Two parallel shafts in a robot's wrist lie 100 mm apart and carry equal gears of module 2 with 25 teeth, 10 mm wide. A free-running gear midway between them must pass the motion on, turning on a fixed 12 mm stud through a 12 × 28 × 8 mm ball bearing. The lid of the gear room is 5 mm beyond the outer side of the teeth, and a fixed flange 6 mm beyond the inner side. The drive transmits 10.4 N·m at peak, in either direction, at up to 3,540 rpm in grease. 2,000 are needed yearly.

Sitting midway, the gear has 50 mm to each neighbour and so the same 25 teeth, 54 mm over the tips. An idler's teeth are loaded on both flanks in every turn: 10.4 / 0.025 = 416 N at each mesh, 830 N together on the bearing. Case-hardened 16MnCr5 is chosen for that reversing load.

The bearing lies inside the toothed width. Between its 28 mm seat and the tooth roots there remain 8.5 mm of steel. A 25 mm shoulder, 2 mm wide, stops the outer ring on the inner side without touching the inner ring.

A snap ring holds the other side. Its groove wouldn't fit within the 10 mm of teeth, so a 38 mm collar carries it 3 mm further, leaving 2 mm to the lid. There is no keyway. The blank is turned and hobbed, and after hardening the bearing seat is ground. The flanks run at up to 9.3 m/s and need grinding too, to ISO 1328 grade 6. The shop has no gear grinder, so a gear maker must do that before the gear is fitted.

The model, in build123d:

```python
"""Idler gear. z is its axis and points away from the lid: the lid lies at z = -103, the teeth from -98 to -88, the fixed flange at -82."""

import math
from collections import namedtuple
from build123d import *

SNAP_RINGS = {24: (24.7, 1.2, 21.2), 28: (28.7, 1.2, 25.2), 47: (48.2, 1.5, 43.6)}  # type SB, by bore: groove, thickness, inside
SEAT = 0.01
LEAD = 0.5
BACKLASH = 0.08
Spur = namedtuple("Spur", "module teeth start end")  # start and end of the teeth along the axis
WRIST_SPUR = Spur(2, 25, -98, -88)


def spaced(count, first=0):
    return [first + 360 * k / count for k in range(count)]


def polar(r, angle):
    return r * math.cos(math.radians(angle)), r * math.sin(math.radians(angle))


def up(z):
    return Pos(0, 0, z)


def point(place, *xyz):
    return (place * Pos(*xyz)).position


def heading(place, way=(0, 0, 1)):
    return point(place, *way) - place.position


HERE = Location()


def outline(points):
    """A polygon; a third number rounds that corner."""
    with BuildSketch(mode=Mode.PRIVATE) as sketch:
        Polygon(*[p[:2] for p in points], align=None)
        for x, y, radius in (p for p in points if len(p) == 3):
            fillet(sketch.vertices().sort_by_distance((x, y, 0))[0], radius)
    return sketch.sketch


def oblong(x0, x1, y0, y1, *radius):
    return [(x0, y0, *radius), (x1, y0, *radius), (x1, y1, *radius), (x0, y1, *radius)]


def stepped(outside, bore=()):
    """The half section of a turned piece from rows of (diameter, from, to); outer corners get a lead-in."""
    corners = [(d / 2, z) for d, *ends in outside for z in ends]
    corners += [(d / 2, z) for d, *ends in bore for z in ends][::-1] or [(0, outside[-1][2]), (0, outside[0][1])]
    profile = []
    for before, corner, after in zip(corners[-1:] + corners, corners, corners[1:] + corners[:1]):
        back, on = Vector(before) - Vector(corner), Vector(after) - Vector(corner)
        if corner[0] and on.cross(back).Z > 0 and min(back.length, on.length) > 4 * LEAD:
            profile += [tuple(Vector(corner) + way.normalized() * LEAD)[:2] for way in (back, on)]
        else:
            profile.append(corner)
    return profile


def turned(profile, place=HERE, mode=Mode.ADD):
    """Revolves a half section of (radius, height) about the place's z."""
    return revolve(place * Plane.XZ.location * outline(profile), Axis(place.position, heading(place)), mode=mode)


def recessed(d, start, end):
    """A groove in a bore."""
    turned(oblong(0, d / 2, start, end), mode=Mode.SUBTRACT)


def snap_groove(bore, start, way=1):
    d, t, _ = SNAP_RINGS[bore]
    return d, *sorted((start, start + way * (t + 0.1)))


def flank(module, teeth, count):
    """Radius and half angle of an involute tooth of 20 degrees, from root to tip."""
    pitch_r = module * teeth / 2
    base_r = pitch_r * math.cos(math.radians(20))

    def involute(r):
        pressure = math.acos(min(1, base_r / r))
        return math.tan(pressure) - pressure

    radii = [pitch_r + module * (2.25 * k / (count - 1) - 1.25) for k in range(count)]
    return [(r, math.degrees((math.pi * module / 2 - BACKLASH) / (2 * pitch_r) + involute(pitch_r) - involute(r))) for r in radii]


def spur_teeth(gear):
    """Cuts the gaps into a blank; a tooth lies on +x. At up to 9.3 m/s the hardened flanks need grinding to ISO 1328 grade 6, at a gear maker's:
    the shop has no gear grinder."""
    side = [polar(r, 180 / gear.teeth - half) for r, half in flank(gear.module, gear.teeth, 5)]
    other = [(x, -y) for x, y in side]
    with BuildSketch(mode=Mode.PRIVATE) as gap:
        with BuildLine():
            Spline(side)
            Polyline(side[-1], (side[-1][0] + 1, side[-1][1]), (other[-1][0] + 1, other[-1][1]), other[-1])
            Spline(other)
            Line(side[0], other[0])
        make_face()
    gaps = [up(gear.start) * Rot(0, 0, angle) * gap.face() for angle in spaced(gear.teeth, 180 / gear.teeth)]
    extrude(gaps, gear.end - gear.start, dir=(0, 0, 1), mode=Mode.SUBTRACT)


def tip_d(gear):
    return gear.module * (gear.teeth + 2)


IDLER_GROOVE = snap_groove(28, WRIST_SPUR.start, -1)
IDLER_PROFILE = stepped([(38, -101, WRIST_SPUR.start), (tip_d(WRIST_SPUR), WRIST_SPUR.start, WRIST_SPUR.end)], [(28 - SEAT, -101, WRIST_SPUR.start + 8), (25, WRIST_SPUR.start + 8, WRIST_SPUR.end)])

with BuildPart() as gear:
    turned(IDLER_PROFILE)
    recessed(*IDLER_GROOVE)
    spur_teeth(WRIST_SPUR)

result = gear.part
```
